Customers change the filament unit of this gauge on the bench, so each of its three rods must clamp to a fixed pin and come off again with a small hand key. Yearly need: 4,500.

Pin and rod are in line and meet end to end; that point is the datum. The pin below is 1.5 mm in diameter, the rod above 1.0 mm. A braze bead on the pin ends 4.3 mm below the datum, and the rod's ceramic holder begins 4.7 mm above.

To one side, a grid at another voltage lies 2.9 mm from the pin's axis; to the other, the port wall lies 4.8 mm away. Keep 1 mm from both. The joint carries 3.5 A in ultra-high vacuum, is baked at 450 °C, and must trap no gas.

A turned 304L barrel, 4.8 mm across and 8 long, fits between bead and holder. Two M2.5 set screws from one side clamp pin and rod separately, so the pin's screw stays put when the unit is changed.

The bore lies 0.75 mm off centre, away from the screws. Centred, the barrel would stand about 0.6 mm from the grid. Off centre it keeps more than 1 mm, and the screws gain wall for their thread.

The bore is 1.7 mm for the pin and 1.2 for the rod. Both have 0.2 mm of play, so when pressed against the back they stay in line. Countersinks help them in.

The screw holes are blind and flat, 3.65 mm deep at core size, and stop short of the bore's back, so pin and rod lie on solid metal. Taps run to 2.95 mm, so I choose screws with a short dog point, which reaches the rod before the thread runs out. The open bore vents the holes. The screws are stainless steel and must be silver-plated: bare ones can seize in the 304L thread after a bake, and the rod would not come off again.

CAD program (build123d, mm):

```python
"""Coupler."""

from build123d import *

PIN_D = 1.5
COUPLER_D, COUPLER_L, COUPLER_CHAMFER = 4.8, 8, 0.2  # stands clear of the brazes at both ends
SCREW_D = 2.5
SCREW_PITCH = 0.45
SCREW_SPACING = 3.2
SCREW_CORE = SCREW_D - SCREW_PITCH
TAP_DEPTH, CORE_DEPTH = 2.95, 3.65  # blind and flat, so that pin and leg lie on solid metal; the bore vents it
LEAD_IN = 0.4  # countersinks of the bore
BORE_OFFSET, SLIP_PLAY = 0.75, 0.2  # the bore lies off centre, away from the screws
LEG_D = 1

with BuildPart() as coupler:
    Cylinder(COUPLER_D / 2, COUPLER_L)
    chamfer(coupler.edges().filter_by(GeomType.CIRCLE), COUPLER_CHAMFER)
    for end, d in ((Plane.XY, LEG_D + SLIP_PLAY), (Plane.XY.rotated((180, 0, 0)), PIN_D + SLIP_PLAY)):
        with Locations(end), Locations((-BORE_OFFSET, 0, COUPLER_L / 2)):
            CounterSinkHole(d / 2, d / 2 + LEAD_IN, COUPLER_L / 2, counter_sink_angle=90)
    with Locations(Plane.YZ.offset(COUPLER_D / 2)), GridLocations(0, SCREW_SPACING, 1, 2):
        Hole(SCREW_D / 2, TAP_DEPTH)
        Hole(SCREW_CORE / 2, CORE_DEPTH)

result = coupler.part
```
